Two thousand outer halves a year are needed for a small robot's shoulder gearbox, used indoors. From the output shaft, x forward and z outward, the joint lies at z 11, where the inner half brings M2.5 screws at (21,±21) and (−45.5,±8), 2 mm dowels at (−29,±15), 4 mm proud, and a 47 mm wheel to be covered. An 8x16x5 bearing at z 11–16 presses with 210 N; a NEMA 17 motor (22 mm pilot, M3 on 31 mm square, 10 mm pinion) seats at (−27.5,0), z 18; beside it at z 18 lies a sensor board, x −4.4 to 23, y ±14.2, with M2 screws at (10,10.8) and (19,−11.2), 3.7 mm sockets and an eight-wire cable from the front, under a 1.5 mm lid with M1.6 screws at (0,±16.6) and (20.3,±18.4).

Gear centres depend on the bearing bore, the dowels and the motor's pilot agreeing, so this half is milled from solid 6061-T6, then tumbled and anodised.

It is stepped. Behind x −6 it stops at z 18, where the motor sits. In front it rises to z 24.5 round the sensor board and takes the lid flush. The board lies over a 0.5 mm relief, with its copper clear of the metal. A slot 19 x 4 mm lets the flat cable in.

The bearing bore is 0.01 mm under 16 mm and opens at the joint; a shoulder behind it takes end load. A 12.5 mm hole lets the motor enter with its pinion already fitted. The motor's screws go in from the joint side, with their heads sunk and 2.5 mm of metal under them. This keeps the outside short, but the gearbox must be opened to change a motor.

One dowel has a round hole and the other a slot, so they locate without binding.

The part in FreeCAD (millimetres):

```python
"""Outer case."""

import math
import FreeCAD as App
import Part
from FreeCAD import Vector

EDGE, LEAD_IN = 0.4, 0.3
PITCH = {1.6: 0.35, 2: 0.4, 2.5: 0.45, 3: 0.5, 4: 0.7}
CLEAR = {1.6: 1.8, 2: 2.2, 2.5: 2.7, 3: 3.4, 4: 4.5}
CAP_HEAD = {2: 3.8, 2.5: 4.5, 3: 5.5}
SLIP = 0.03
RELIEF = 0.5
DOWEL_FLOAT = 0.2  # the second dowel of a pair has that much room each way along its slot
N7 = 0.01
UP = Vector(0, 0, 1)
DOWN = Vector(0, 0, -1)
FORE = Vector(1, 0, 0)
MODULE = 0.5
PINION_TEETH = 18
WHEEL_TEETH = 92
CENTRES = MODULE * (PINION_TEETH + WHEEL_TEETH) / 2
MOTOR_HOLES = 31
MOTOR_PILOT = 22
MOTOR_GRIP = 2.5
CASE_HALF = 25
CASE_REAR = -50
CASE_WAIST = 21.5
CASE_SEAM, MOTOR_FACE, CASE_T, CASE_STEP = 11, 18, 24.5, -6
CASE_SCREWS = [(21, -21), (21, 21), (-45.5, -8), (-45.5, 8)]
CASE_DOWELS = [(-29, -15), (-29, 15)]
SEAT_D = 16
SEAT_W = 5
LID_T = 1.5
LID_FRONT = 23.2
LID_HALF = 21.3
LID_SCREWS = [(20.3, -18.4), (20.3, 18.4), (0, -16.6), (0, 16.6)]
ENCODER_BAY, ENCODER_SCREWS, ENCODER_RELIEF = (-4.7, 23.3, 14.5), [(10, 10.8), (19, -11.2)], 8.2
RIBBON_SLOT = (19, 4)
RIBBON_Z = 21


def mirrored(half):
    """The corners of an outline that is symmetric about X, from those of its upper half."""
    return half + [(x, -y, r) for x, y, r in reversed(half)]


def oblong(x0, x1, y0, y1, radius):
    return [(x0, y0, radius), (x1, y0, radius), (x1, y1, radius), (x0, y1, radius)]


def outline(corners, z):
    """A face at height z through corners (x, y, fillet radius), anticlockwise."""
    points = [Vector(x, y, z) for x, y, radius in corners]
    arcs = []
    for i, corner in enumerate(points):
        radius = corners[i][2]
        before = (points[i - 1] - corner).normalize()
        after = (points[(i + 1) % len(points)] - corner).normalize()
        half = before.getAngle(after) / 2
        middle = (before + after).normalize()
        reach = radius / math.tan(half)
        arcs.append((corner + before * reach,
                     corner + middle * (radius / math.sin(half) - radius),
                     corner + after * reach))
    edges = []
    for arc, following in zip(arcs, arcs[1:] + arcs[:1]):
        edges.append(Part.Arc(*arc).toShape())
        edges.append(Part.LineSegment(arc[2], following[0]).toShape())
    return Part.Face(Part.Wire(edges))


def rise(corners, z0, z1):
    """Extrudes a plan (x, y) from z0 to z1."""
    return outline(corners, z0).extrude(UP * (z1 - z0))


def slot(a, b, d, way, depth):
    """A slot of width d with its end centres at a and b, extruded along way."""
    ahead = (b - a).normalize() * (d / 2)
    side = way.cross(ahead)
    wire = Part.Wire([
        Part.LineSegment(a - side, b - side).toShape(),
        Part.Arc(b - side, b + ahead, b + side).toShape(),
        Part.LineSegment(b + side, a + side).toShape(),
        Part.Arc(a + side, a - ahead, a - side).toShape(),
    ])
    return Part.Face(wire).extrude(way * depth)


def at_z(spots, z):
    return [Vector(x, y, z) for x, y in spots]


def hole(spots, way, d, depth, mouth=0, counterbore=None, pitch=0):
    """Cutters for holes from spots along way. With a pitch, the hole ends in the run-out and point of the tap drill."""
    section = [(0, 0), (mouth / 2, 0), (d / 2, (mouth - d) / 2)] if mouth else [(0, 0), (d / 2, 0)]
    if counterbore:
        section = [(0, 0), (counterbore[0] / 2, 0), (counterbore[0] / 2, counterbore[1]), (d / 2, counterbore[1])]
    section.append((d / 2, depth))
    if pitch:
        core, run_out = d - pitch, 2 * pitch
        section += [(core / 2, depth), (core / 2, depth + run_out)]
        section.append((0, depth + run_out + core / 2 / math.tan(math.radians(70))))
    else:
        section.append((0, depth))
    section.append((0, 0))
    profile = Part.Face(Part.makePolygon([Vector(r, 0, z) for r, z in section]))
    cutter = profile.revolve(Vector(0, 0, 0), UP, 360)
    turn = App.Rotation(UP, way)
    return [cutter.transformed(App.Placement(spot, turn).toMatrix()) for spot in spots]


def tapped(spots, way, size, depth):
    return hole(spots, way, size, depth, pitch=PITCH[size])


def reamed(spots, way, d, depth):
    return hole(spots, way, d, depth, mouth=d + 2 * LEAD_IN)


def counterbored(spots, way, size, depth, sunk):
    return hole(spots, way, CLEAR[size], depth, counterbore=(CAP_HEAD[size] + 0.5, sunk))


def motor_screws(x):
    half = MOTOR_HOLES / 2
    return [(x + dx, dy) for dx in (-half, half) for dy in (-half, half)]


case = rise(mirrored([(CASE_HALF, CASE_HALF, 4), (-5, CASE_HALF, 8), (-14, CASE_WAIST, 8), (CASE_REAR, CASE_WAIST, 4)]),
            CASE_SEAM, CASE_T)

# Outer edges of the lowest and highest faces
rims = [e for f in case.Faces if abs(f.normalAt(0, 0).z) > 0.9 for e in f.Edges]
case = case.makeChamfer(EDGE, rims)

case = case.cut(Part.makeBox(CASE_STEP - CASE_REAR + 1, 2 * CASE_HALF + 2, CASE_T - MOTOR_FACE + 1,
                             Vector(CASE_REAR - 1, -CASE_HALF - 1, MOTOR_FACE)))
case = case.cut(rise(oblong(CASE_STEP - 5, LID_FRONT + 0.15, -LID_HALF - 0.15, LID_HALF + 0.15, 2.6), CASE_T - LID_T, CASE_T))
case = case.cut(rise(oblong(*ENCODER_BAY[:2], -ENCODER_BAY[2], ENCODER_BAY[2], 2.1), MOTOR_FACE, CASE_T - LID_T))
case = case.cut(rise(oblong(*ENCODER_BAY[:2], -ENCODER_RELIEF, ENCODER_RELIEF, 2.1), MOTOR_FACE - RELIEF, MOTOR_FACE))

ribbon_x = ENCODER_BAY[1] - 0.5
ribbon_y = (RIBBON_SLOT[0] - RIBBON_SLOT[1]) / 2
case = case.cut(slot(Vector(ribbon_x, -ribbon_y, RIBBON_Z), Vector(ribbon_x, ribbon_y, RIBBON_Z),
                     RIBBON_SLOT[1], FORE, CASE_HALF - ribbon_x))

case = case.cut(hole([Vector(0, 0, CASE_SEAM)], UP, 9, MOTOR_FACE - CASE_SEAM, counterbore=(SEAT_D - 2.5, SEAT_W + 0.7)))
case = case.cut(reamed([Vector(0, 0, CASE_SEAM)], UP, SEAT_D - N7, SEAT_W))

# For the pair of dowels: a reamed hole, and a slot that points at it, milled from a pilot hole
first, second = at_z(CASE_DOWELS, CASE_SEAM)
case = case.cut(reamed([first], UP, 2, MOTOR_FACE - CASE_SEAM))
case = case.cut(hole([second], UP, 2 - 0.2, MOTOR_FACE - CASE_SEAM, mouth=2 + 2 * LEAD_IN))
play = (first - second).normalize() * DOWEL_FLOAT
case = case.cut(slot(second - play, second + play, 2 + SLIP, UP, MOTOR_FACE - CASE_SEAM))

case = case.cut(hole([Vector(-CENTRES, 0, MOTOR_FACE)], DOWN, 12.5, MOTOR_FACE - CASE_SEAM, counterbore=(MOTOR_PILOT + 0.1, 2.2)))
case = case.cut(counterbored(at_z(motor_screws(-CENTRES), CASE_SEAM), UP, 3, MOTOR_FACE - CASE_SEAM, MOTOR_FACE - CASE_SEAM - MOTOR_GRIP))
case = case.cut(tapped(at_z(CASE_SCREWS[:2], CASE_SEAM), UP, 2.5, 5))
case = case.cut(hole(at_z(CASE_SCREWS[2:], CASE_SEAM), UP, 2.5, MOTOR_FACE - CASE_SEAM))
case = case.cut(tapped(at_z(LID_SCREWS, CASE_T - LID_T), DOWN, 1.6, 4.2))
case = case.cut(tapped(at_z(ENCODER_SCREWS, MOTOR_FACE), DOWN, 2, 4))

result = case.removeSplitter()
Part.show(result)
```
